- Part: the lower left side panel of a robot's chest, carrying on the surface of the front shell.
- Datum: the upright waist axis at the floor; x left, y back, z up.
- Surface: oval, widest at y = 0. Half width 105, 116, 132, 144 and 147 mm at z = 1132, 1188, 1234, 1280 and 1333; the front at y = -130, -142, -155, -167 and -167; the back at y = 104 to 108.
- Front shell: 2.5 mm thick. It ends on a line seen from the front with corners at (44, 1100), (72, 1284) and (200, 1384), the middle one rounded at 70 mm, and carries the panel. This edge has 0.6° of mould draft: it lies on the line at y = -144.5, and the opening widens toward the back.
- Behind and above: the back shell and, ahead of y = 0, the shoulder's surround. Their edge lies at y = 42 below z = 1256, then runs forward and up by way of (y, z) = (-4, 1268) and (-52, 1310). These three corners are rounded at 20, 40 and 70 mm. Above z = 1290 the surround reaches a tongue 6 mm past this edge, under the panel.
- Hem: z = 1163 in front, 1141 at the side.
- Camera plate in the shell: x up to 63, z from 1259 up.
- Handling loads only, indoors. 100 a year.

The surface is widest at y = 0, but this panel runs on to y = 42 and so curves back in. Nylon powder printing doesn't mind that, and at this volume it saves a tool. The wall is 2.5 mm, like the shell beside it, so the painted faces run through.

Along the front the panel must sit flush without visible screws. A tongue 2.4 mm thick reaches 6 mm under the shell's edge, with 0.1 mm for glue. Where it joins, the panel is thickened inward to carry it. The tongue runs only ahead of y = -76. It is cut away near the camera plate, where the shell is recessed.

The visible gap to the front shell is 0.6 mm. Ahead of y = -75 the thickened edge closes it to 0.3 mm, from 1 mm under the face. A printed panel 185 mm deep can be 0.3%, or 0.6 mm, out, so it is tried in the shell before painting and sanded where that edge touches. The rear edge has only 0.3 mm too, so it is tried against the back shell and the shoulder's surround, and sanded in the same way. A round recess of 42 mm, 0.7 mm deep, marks the side at z = 1176. The lower edge follows the given hem.

CAD program (build123d, mm):

```python
"""Left flank."""

import math
from bisect import bisect
from functools import cache
from itertools import accumulate
from build123d import *

WALL = 2.5  # covers
MOULD_DRAFT = math.tan(math.radians(0.6))  # moulded covers
SEAM = 0.3  # between covers
X, Y, Z = Vector(1, 0, 0), Vector(0, 1, 0), Vector(0, 0, 1)
SIDE = Plane.YZ  # sketch y, z; depth x
FRONT = Plane.XZ  # sketch x, z; depth y
UPRIGHT = Plane((0, 0, 0), x_dir=Z, z_dir=Y)  # for lofts whose rows are: z, x from and to, y from and to
CUT, KEEP = Mode.SUBTRACT, Mode.INTERSECT
FAR = 600


def rectangle(u0, u1, v0, v1, radius=0):
    return [(u0, v0, radius), (u1, v0, radius), (u1, v1, radius), (u0, v1, radius)]


def outline(corners, inset=0):
    """A sketch through corners (u, v) or (u, v, radius), drawn smaller all round by inset."""
    points = [Vector(p[0], p[1]) for p in corners]
    turn = math.copysign(1, sum(a.cross(b).Z for a, b in zip(points, points[1:] + points[:1])))
    bends = []
    for k, point in enumerate(points):
        come, go = (point - points[k - 1]).normalized(), (points[(k + 1) % len(points)] - point).normalized()
        angle = math.atan2(come.cross(go).Z, come.dot(go))
        corner = point + Z.cross(come + go).normalized() * (turn * inset / math.cos(angle / 2))
        radius = corners[k][2] if len(corners[k]) > 2 else 0
        radius = max(radius - inset * math.copysign(1, angle * turn), 0) if radius else 0
        reach = radius * math.tan(abs(angle) / 2)
        bends.append((corner - come * reach, corner + (go - come).normalized() * (radius / math.cos(angle / 2) - radius), corner + go * reach, radius))
    edges = []
    for (start, middle, end, radius), after in zip(bends, bends[1:] + bends[:1]):
        if radius:
            edges.append(Edge.make_three_point_arc(start, middle, end))
        if (after[0] - end).length > 1e-6:
            edges.append(Edge.make_line(end, after[0]))
    return Face(Wire(edges))


def pad(plane, corners, start, end, mode=Mode.ADD, inset=0):
    """Extrudes an outline on SIDE or FRONT between two coordinates."""
    way = Y if plane is FRONT else plane.z_dir
    extrude(Pos(way * start) * (plane * outline(corners, inset)), amount=end - start, dir=way, mode=mode)


def taper(plane, corners, start, end, mode=Mode.ADD, inset=0, true=None):
    """A pad with draft: it narrows toward its end. true: where the outline has its own size, if not at the start."""
    way, slope = Y if plane is FRONT else plane.z_dir, math.copysign(MOULD_DRAFT, end - start)
    loft([Pos(way * at) * (plane * outline(corners, inset + slope * (at - (start if true is None else true)))) for at in (start, end)], ruled=True, mode=mode)


def pegs(diameter, starts, way, length, mode=Mode.ADD):
    """Round bosses, or bores if cut."""
    add([Solid.make_cylinder(diameter / 2, length, Plane(Vector(start), z_dir=way)) for start in starts], mode=mode)


def section(x, y0, y1, z0, z1, n, mid, slope, side):
    """The outline across X at x: y0 to y1 wide at height mid, z0 to z1 high. n: 2 an ellipse, 3 full, 6 nearly square; (above, below) if they differ. Both halves lean in from mid by slope, the draft."""
    y, half, edges = (y0 + y1) / 2, (y1 - y0) / 2, []
    for high, power in zip((z1 - mid, z0 - mid), n if isinstance(n, tuple) else (n, n)):
        if abs(high) < 1e-6:
            edges.append(Edge.make_line((x, y1, mid), (x, y0, mid)))
            continue
        lean = min(slope * abs(high), 0.6 * half)
        turns = [k * math.pi / 400 for k in range(401)]
        rise = [abs(math.sin(t)) ** (2 / power) if 0 < k < 400 else 0 for k, t in enumerate(turns)]
        fine = [Vector(x, y + (half - lean * r) * math.copysign(abs(math.cos(t)) ** (2 / power), math.cos(t)), mid + high * r) for t, r in zip(turns, rise)]
        run = [0, *accumulate((b - a).length for a, b in zip(fine, fine[1:]))]
        spots = [(bisect(run, s := run[-1] * k / 12) - 1, s) for k in range(1, 12)]
        points = [fine[0], *(fine[i] + (fine[i + 1] - fine[i]) * ((s - run[i]) / (run[i + 1] - run[i])) for i, s in spots), fine[-1]]
        ways = [Vector(0, -lean, way * high).normalized() * (run[-1] / 12) for way in (1, -1)]
        edges.append(Edge.make_spline(points, ways, parameters=list(range(13)), scale=False))
    return Wire([edges[side < 0], Edge.make_line((x, y0, mid), (x, y1, mid))] if side else edges)


def rounded(s, depth, how):
    """Rows that close the end s over depth: a "dome", a barrel about "y" or "z" (which narrows at its tip, for draft), or "flat" with an edge of that radius."""
    x, y0, y1, z0, z1, n, mid = s
    y, out = (y0 + y1) / 2, []
    for f in (0.12, 0.2, 0.3, 0.4, 0.5, 0.6, 0.7, 0.8, 0.87, 0.93, 0.97, 0.99, 1):
        fy, fz = {"dome": (f, f), "y": (1, f), "z": (f, 1 - (1 - f) ** 4 * 1.3), "flat": (1, 1)}[how]
        edge = abs(depth) * (1 - f) * (how == "flat")
        out.append((x + depth * (1 - math.sqrt(1 - f * f)), y + (y0 - y) * fy + edge, y + (y1 - y) * fy - edge, mid + (z0 - mid) * fz + edge, mid + (z1 - mid) * fz - edge, n, mid))
    return out


def even(rows):
    """Rows at even steps, on curves that pass through the given ones and never overshoot them: a loft through uneven sections bulges."""
    flat = [(*r[:5], *(r[5] if isinstance(r[5], tuple) else (r[5], r[5])), r[6]) for r in rows]
    steps = [math.hypot(b[0] - a[0], max(abs(v - u) for u, v in zip(a[1:5], b[1:5]))) for a, b in zip(flat, flat[1:])]
    rates = [[(v - u) / h for u, v in zip(a, b)] for a, b, h in zip(flat, flat[1:], steps)]
    slopes = [rates[0], *([2 * p * q / (p + q) if p * q > 0 else 0 for p, q in zip(a, b)] for a, b in zip(rates, rates[1:])), rates[-1]]
    out, count = [], min(max(round(sum(steps) / 15), 20), 40)
    for i in range(count):
        s, k = i * sum(steps) / (count - 1), 0
        while k < len(steps) - 1 and s > steps[k]:
            s, k = s - steps[k], k + 1
        t, h = s / steps[k], steps[k]
        r = [(1 + 2 * t) * (1 - t) ** 2 * a + t * (1 - t) ** 2 * h * p + t * t * (3 - 2 * t) * b + t * t * (t - 1) * h * q for a, b, p, q in zip(flat[k], flat[k + 1], slopes[k], slopes[k + 1])]
        out.append((*r[:5], (r[5], r[6]), r[7]))
    return out


def laid(rows, wall, start, end, past):
    rows = [(*r[:5], r[5] if len(r) > 5 else 2.5, r[6] if len(r) > 6 else (r[3] + r[4]) / 2) for r in rows]
    if wall:
        slope = lambda k, i: (rows[min(k + 1, len(rows) - 1)][i] - rows[max(k - 1, 0)][i]) / (rows[min(k + 1, len(rows) - 1)][0] - rows[max(k - 1, 0)][0])
        rows = [(r[0], *(r[i] + wall * math.hypot(1, slope(k, i)) * (1 if i % 2 else -1) for i in range(1, 5)), *r[5:]) for k, r in enumerate(rows)]
    for way, how in ((1, start), (-1, end)):
        first, rest = (rows[0], rows[1:]) if way > 0 else (rows[-1], rows[-2::-1])
        first = (first[0] + way * (wall if how else -past * bool(wall)), *first[1:])
        rows = ((rounded(first, way * max(how[0] - wall, 1), how[1]) if how else [first]) + rest)[::way]
    return even(rows)


def body(rows, wall=0.0, start=None, end=None, side=0, past=1.0, draft=0.0, at=Plane.XY):
    """A smooth solid along X through rows (x, y0, y1, z0, z1, n, mid); n and mid may be left off; mid = z0 (a flat bottom) is for solid bodies with square or dome ends only.
    start, end: (depth, "dome", "y", "z" or "flat") closes that end inside the first or last x, round or with an edge radius, and the next row lies further in than depth; None cuts it square and leaves it open.
    With wall: the room inside, which runs past an open end. side: 1 or -1 gives only what lies above or below mid; a room then reaches 1 past it, so that a half shell is the one less the other. at: where X, Y and Z lie."""
    rows = [(*r[:6], r[6] - side * bool(wall)) for r in laid(rows, wall, start, end, past)]
    near = [(rows[max(k - 1, 0)], rows[min(k + 1, len(rows) - 1)]) for k in range(len(rows))]
    steep = [min(math.hypot(1, max(abs(b[1] - a[1]), abs(b[2] - a[2])) / (b[0] - a[0])), 4) for a, b in near]
    return Solid.make_loft([at * section(*r, math.tan(math.radians(draft)) * s, side) for r, s in zip(rows, steep)])


def centred(rows):
    return [(z, -half, half, front, back, n, 0) for z, half, front, back, n in rows]


CHEST_ROWS = centred([(1132, 105, -130, 104, (2.6, 2.3)), (1188, 116, -142, 106, (2.6, 2.2)), (1234, 132, -155, 107, (2.6, 2.1)), (1280, 144, -167, 108, (2.6, 2)),
                      (1333, 147, -167, 108, (2.6, 2)), (1375, 147, -148, 106, (2.6, 2)), (1405, 146, -124, 102, (2.5, 2)), (1432, 144, -104, 96, (2.3, 2))])
CHEST_FACET = [(-126, 1100), (-131, 1180), (-153, 1305, 260), (-140, 1429), (0, 1431.5), (200, 1428), (200, 1100)]  # y, z: the flat down the middle, and the top
CHEST_HEM = [(-FAR, 1000), (FAR, 1000), (FAR, 1131), (40, 1141), (-35, 1141, 200), (-122, 1163), (-FAR, 1163)]  # y, z
CHEST_SEAM = [(-24, 1500), (-24, 1426, 20), (-56, 1400, 40), (-52, 1310, 70), (-4, 1268, 40), (42, 1256, 20), (42, 1000), (FAR, 1000), (FAR, 1500)]  # y, z
FLANK_SEAM = [(44, 1100), (72, 1284, 70), (200, 1384), (200, 1100)]  # x, z
LAP = 6
GLUE_GAP = 0.1
CHEST_PLATE = (126, 88)
CHEST_PLATE_Z = 1303
CHEST_CAMERA_Y = -144.5
SIDE_PORT = (0, 1176, 42)  # y, z, diameter


@cache
def chest_body(wall):
    with BuildPart() as chest:
        add(body(CHEST_ROWS, wall, end=(10, "flat"), at=UPRIGHT))
        pad(SIDE, CHEST_FACET, -FAR, FAR, KEEP, inset=wall)
    return chest.part


def flank_region(s, inset, start=60, end=-200):
    with BuildPart() as region:
        taper(FRONT, [(s * p[0], *p[1:]) for p in FLANK_SEAM], start, end, inset=inset, true=CHEST_CAMERA_Y)
    return region.part


def chest_plate_outline(grow=0):
    w, h = CHEST_PLATE[0] / 2 + grow, CHEST_PLATE[1] / 2 + grow
    return rectangle(-w, w, CHEST_PLATE_Z - h, CHEST_PLATE_Z + h, 6 + grow)


def lap(root, tongue):
    """The strip that a panel reaches under the chest's edge with. root, tongue: the bands that it covers on the panel, and across the seam."""
    with BuildPart() as strip:
        for band, depth in ((root, 1), (tongue, WALL + GLUE_GAP)):
            with BuildPart():
                add(chest_body(depth))
                add(band, mode=KEEP)
        add(chest_body(2 * WALL), mode=CUT)
    return strip.part


@cache
def flank():
    with BuildPart() as panel:
        add(chest_body(0))
        add(chest_body(WALL), mode=CUT)
        add(flank_region(1, 2 * SEAM), mode=KEEP)
        add(lap(flank_region(1, SEAM, -75) - flank_region(1, LAP + 1), flank_region(1, -LAP, -76) - flank_region(1, LAP)))
        pad(FRONT, chest_plate_outline(WALL + SEAM), -FAR, 0, CUT)
        pad(SIDE, CHEST_SEAM, -FAR, FAR, CUT, inset=-SEAM)
        pad(SIDE, CHEST_HEM, -FAR, FAR, CUT)
        with BuildPart(mode=CUT):
            pegs(SIDE_PORT[2], [(90, *SIDE_PORT[:2])], X, 60)
            add(chest_body(0.7), mode=CUT)
    return panel.part


with BuildPart() as panel:
    add(flank())

result = panel.part
```
